The carriage carries a wire clamp along two rods and is pushed by a lead screw. Datum: the screw's axis, 22 mm above a base plate; x is the travel.

- Rods: 16 mm, at y = ±38. Each runs in two ball bushes, 28 mm outside and 37 mm long, rated 774 N running and 1,180 N standing.
- The pull acts 60 mm above the axis: 500 N, or 1,500 N at a stall.
- Buffers 139 mm apart limit the travel, which must be at least 42 mm.
- The screw is 12 mm. Its nut has an 18 mm pilot, 4 mm long, with a slimmer body of 16 mm behind it, reaches 13 mm in from the front face, and is held by four M4 on a 27 mm circle.
- A riser, 40 mm long in x, stands on the carriage with its foot at z = 17. It has M5 threads underneath at (-6, -18), (6, -18) and (0, 12.5).
- The screw is greased yearly, from below, through a slot in the base plate, 25 mm wide, in which the nipple runs over the whole travel.
- 300 a year.

Tipping decides the length. With bush centres 50 mm apart, each bush takes 500 × 60 / 50 / 2 = 300 N, against 774 N running, and 900 N at a stall, against 1,180 N standing. Two bushes, the gap between them and circlip grooves at the ends need 94 mm, which leaves 45 mm of travel.

The body is milled from 6061-T6 and anodised, 114 x 38 mm in section. That leaves 5 mm of wall outside the bushes and 3 mm over the base. Both bush seats and the nut's pilot are bored from one zero, so that the screw runs parallel to the rods.

A groove 40 mm wide and 2 mm deep takes the riser, so the pull bears on its side and does not shear the bolts. These come from below, with heads sunk 11 mm.

An M6 thread for a grease nipple leads up into the nut's seat, 8 mm from the front face. The 13.5 mm bore leaves a passage along the screw.

The model, in OpenSCAD:

```openscad
// Carriage.

$fn = 96;
EPS = 0.01;

PITCH = 0.7;  // M4, ISO metric coarse
CORE = 3.3;  // M4 tap drill
CLEAR = 5.5;  // M5, ISO 273 medium
SINK = 10;  // M5 counterbore for ISO 4762
EDGE = 0.3;  // broken edges
MOUTH = 0.5;  // lead-ins of seats and spigots
ROD_Y = 38;
BUSH_D = 28;  // LM16 seats: a bush takes 300 N at the rated pull, and 900 of its static 1180 at a stall
BUSH_L = 37;
BUSH_SPACER_L = 13;
BUSH_END = BUSH_SPACER_L / 2 + BUSH_L;
BUSH_GROOVE_D = 29.4;  // DIN 472
BUSH_GROOVE_W = 1.3;
CARRIAGE_L = 94;
CARRIAGE_W = 114;
CARRIAGE_H = 38;
CARRIAGE_BORE = 13.5;
TAP_DEEP = 13;  // M4 blind threads
NUT_D = 18;
NUT_L = 18;
NUT_FLANGE_T = 5;
NUT_PCD = 27;
NUT_SEAT = NUT_L - NUT_FLANGE_T + 1;
NIPPLE_AT = 8;
NIPPLE_THREAD = 6;
NIPPLE_SPOT_D = 13;
NIPPLE_SUNK = 2;
RISER_L = 40;
RISER_GROOVE = 2;
RISER_BOLTS = [[-6, -18], [6, -18], [0, 12.5]];
RISER_SINK = 11;

// Four places at 45 degrees.
module on_circle(d) {
    for (a = [45 : 90 : 315])
        translate([d / 2 * cos(a), d / 2 * sin(a), 0]) children();
}

// A box with its top and bottom edges broken.
module body() {
    hull() {
        cube([CARRIAGE_L, CARRIAGE_W, CARRIAGE_H - 2 * EDGE], center = true);
        cube([CARRIAGE_L - 2 * EDGE, CARRIAGE_W - 2 * EDGE, CARRIAGE_H], center = true);
    }
}

module bore(d, depth) {
    translate([0, 0, -depth]) cylinder(d = d, h = depth + EPS);
}

// A blind hole that ends in the drill's point.
module drilled(d, depth) {
    rotate_extrude()
        polygon([[0, -depth - 0.3 * d], [d / 2, -depth], [d / 2, EPS], [0, EPS]]);
}

// A blind thread, drilled three pitches deeper.
module tapped(m, depth) {
    bore(m, depth);
    drilled(CORE, depth + 3 * PITCH);
}

module mouth(d) {
    translate([0, 0, -MOUTH])
        cylinder(r1 = d / 2, r2 = d / 2 + MOUTH + EPS, h = MOUTH + EPS);
}

// A close bore with a chamfered mouth: H7, unless a bolt goes through it.
module seat(d, depth) {
    bore(d, depth);
    mouth(d);
}

difference() {
    body();

    translate([-RISER_L / 2, -CARRIAGE_W / 2 - EPS, CARRIAGE_H / 2 - RISER_GROOVE])
        cube([RISER_L, CARRIAGE_W + 2 * EPS, RISER_GROOVE + EPS]);

    for (y = [-ROD_Y, ROD_Y]) {
        translate([CARRIAGE_L / 2, y, 0]) rotate([0, 90, 0])
            bore(BUSH_D, CARRIAGE_L + EPS);  // LM16
        for (side = [0, 1]) mirror([side, 0, 0]) {
            translate([CARRIAGE_L / 2, y, 0]) rotate([0, 90, 0])
                mouth(BUSH_D);
            translate([BUSH_END, y, 0]) rotate([0, 90, 0])
                cylinder(d = BUSH_GROOVE_D, h = BUSH_GROOVE_W);
        }
    }

    translate([CARRIAGE_L / 2, 0, 0]) rotate([0, 90, 0]) {
        bore(CARRIAGE_BORE, CARRIAGE_L + EPS);
        seat(NUT_D, NUT_SEAT);
        on_circle(NUT_PCD) tapped(4, TAP_DEEP);
    }

    translate([CARRIAGE_L / 2 - NIPPLE_AT, 0, -CARRIAGE_H / 2]) rotate([180, 0, 0]) {
        bore(NIPPLE_SPOT_D, NIPPLE_SUNK);
        bore(NIPPLE_THREAD, CARRIAGE_H / 2);  // M6, grease nipple
    }

    for (p = RISER_BOLTS)
        translate([p[0], p[1], -CARRIAGE_H / 2]) rotate([180, 0, 0]) {
            bore(CLEAR, CARRIAGE_H);
            bore(SINK, RISER_SINK);
        }
}
```
